If a servo's control fails, something on its output gear must hit two nylon ribs in the cover and halt it, against 0.31 N m. Take the output's axis and the gear's upper face as datum, in mm. The aluminium gear offers a 1.5 hole, 2.3 deep and countersunk to 1.8 at its mouth, at radius 4.2. A hub of radius 3.2 rises beside it, a bearing closes the room at height 4.2, and the cover's wall is at radius 6.6. The ribs begin at radius 5.05 and height 0.2, and each has a flat side parallel to the stopping radius and 0.9 beside it. One is needed per servo, 20,000 a year.

The hole is at radius 4.2 mm and the ribs start at 5.05, so a round pin would miss them or touch along a line. The head is therefore a flat-sided dog, 1.8 mm wide, reaching to radius 6.2.

It is 2.8 mm high and overlaps a rib by about 1.1 x 2.6 mm. The force is 310 / 5.5 = 56 N, so the nylon sees about 20 MPa.

That force acts 1.5 mm above the gear, which bends the 1.5 mm shank to 84 / 0.33 = 255 MPa. Hardened 42CrMo4 takes it. The force also tries to twist the head, so the shank is knurled to bite into the aluminium. The heel can't help, as it stays 0.05 mm off the hub.

The shank is 2.2 mm long, 0.1 short of the hole, so the head seats on the gear. Cold heading upsets the head between flats and wastes no wire.

The part in FreeCAD (millimetres):

```python
"""Stop pin. Its knurled shank points down from the origin, and its head reaches along +X.
The origin lies on the gear's upper face, 4.2 outward from the output's axis."""

import FreeCAD as App
import Part
from FreeCAD import Vector

LEAD_IN = 0.3
EDGE_BREAK = 0.15
PIN_GRIP = 0.01
END_PLAY = 0.05
TOOTH_CHAMFER = 0.1
OUTPUT_HUB_D = 6.4
STOP_R = 4.2
STOP_HEAD_W, STOP_HEAD_H, STOP_REACH = 1.8, 2.8, 6.2
STOP_HEEL_R = OUTPUT_HUB_D / 2 + END_PLAY  # clear of the hub; the shank's knurl keeps the head square
STOP_SHANK_D = 1.5
STOP_SHANK_L = 2.2


def half_section(points):
    """A turned piece's half section from (diameter, height) corners."""
    corners = [Vector(d / 2, 0, z) for d, z in points]
    return Part.Face(Part.makePolygon(corners + corners[:1]))


STOP_SHANK = [
    (0, -STOP_SHANK_L), (STOP_SHANK_D - 2 * TOOTH_CHAMFER, -STOP_SHANK_L), (STOP_SHANK_D + PIN_GRIP, LEAD_IN - STOP_SHANK_L),
    (STOP_SHANK_D + PIN_GRIP, -TOOTH_CHAMFER), (STOP_SHANK_D + 2 * TOOTH_CHAMFER, 0)]


def stop_head():
    head = Part.makeBox(STOP_REACH - STOP_HEEL_R, STOP_HEAD_W, STOP_HEAD_H,
                        Vector(STOP_HEEL_R - STOP_R, -STOP_HEAD_W / 2, 0))
    upright = [e for e in head.Edges if e.BoundBox.ZLength > STOP_HEAD_H / 2]
    return head.makeChamfer(EDGE_BREAK, upright)


shank = half_section([*STOP_SHANK, (0, 0)]).revolve(Vector(0, 0, 0), Vector(0, 0, 1), 360)

result = stop_head().fuse(shank).removeSplitter()
Part.show(result)
```
